This plate is one wall of a hollow bracket leg that carries a gantry's bed and sets its height. Two of them stand face to face, with ribs 15 mm deep between them. Side plates close the leg, their inner faces 190 mm apart. The leg is 337 mm long.

Take the top edge and the vertical centreline as datum. M10 × 40 bolts with 20 mm washers, 2 mm thick, pass through both walls into a 10 mm threaded plate. They sit 74 mm either side of centre, in two rows 88 mm apart. The upper row must adjust from 171.5 to 226.5 mm below the top edge. Pairs of ribs leave 12 mm free along each bolt line.

Each bolt is tightened to about 20 kN. Weight adds up to 160 N of shear per bolt, and an emergency stop up to 0.75 kN of pull. Four per machine, 200 a year.

The bolt's clamping force governs, far above the working loads. I cut the plate from 5 mm S235 by laser, 190 × 337, and weld it into the bracket, which is then zinc-plated. Two walls, ribs, washer and threaded plate add up to 37 mm, so a 40 mm bolt fills its thread.

The slots are 11 wide with 55 between end centres. A 20 mm washer then keeps about 106 mm² of contact: 20,000/106 = 189 MPa, below the steel's 235. A slot 13 wide would leave 74 mm² and exceed it. The washer also reaches over the ribs on both sides, which pass the force to the other wall. The lowest slot ends 17 mm above the edge. A third pair of slots lies on the centreline.

The part in build123d (millimetres):

```python
"""Slot plate."""

from build123d import *

BOLT_Y = 74
BOLT_PITCH = 88
BED_Z = 960
BRACKET_W = 200
BRACKET_H = 337
BRACKET_T = 5
BRACKET_TOP_T = 8
BRACKET_Z = BED_Z - BRACKET_TOP_T
HEIGHT_SLOT_W, HEIGHT_TRAVEL, HEIGHT_SLOT_Z = 11, 55, 753


def block(x0, x1, y0, y1, z0, z1, mode=Mode.ADD):
    with Locations(((x0 + x1) / 2, (y0 + y1) / 2, (z0 + z1) / 2)):
        Box(abs(x1 - x0), abs(y1 - y0), abs(z1 - z0), mode=mode)


def slots(plane, travel, width, depth, *at, angle=0):
    with BuildSketch(plane) as cut:
        with Locations(*at):
            SlotCenterToCenter(travel, width, rotation=angle)
    extrude(cut.sketch, amount=depth, mode=Mode.SUBTRACT)


def both(half, middle=0):
    return (middle - half, middle + half)


with BuildPart() as p:
    block(0, BRACKET_T, *both(BRACKET_W / 2 - BRACKET_T), -BRACKET_H, 0)
    centres = [(y, HEIGHT_SLOT_Z - BRACKET_Z - drop) for y in (-BOLT_Y, 0, BOLT_Y) for drop in (0, BOLT_PITCH)]
    slots(Plane.YZ, HEIGHT_TRAVEL, HEIGHT_SLOT_W, BRACKET_T, *centres, angle=90)

result = p.part
```
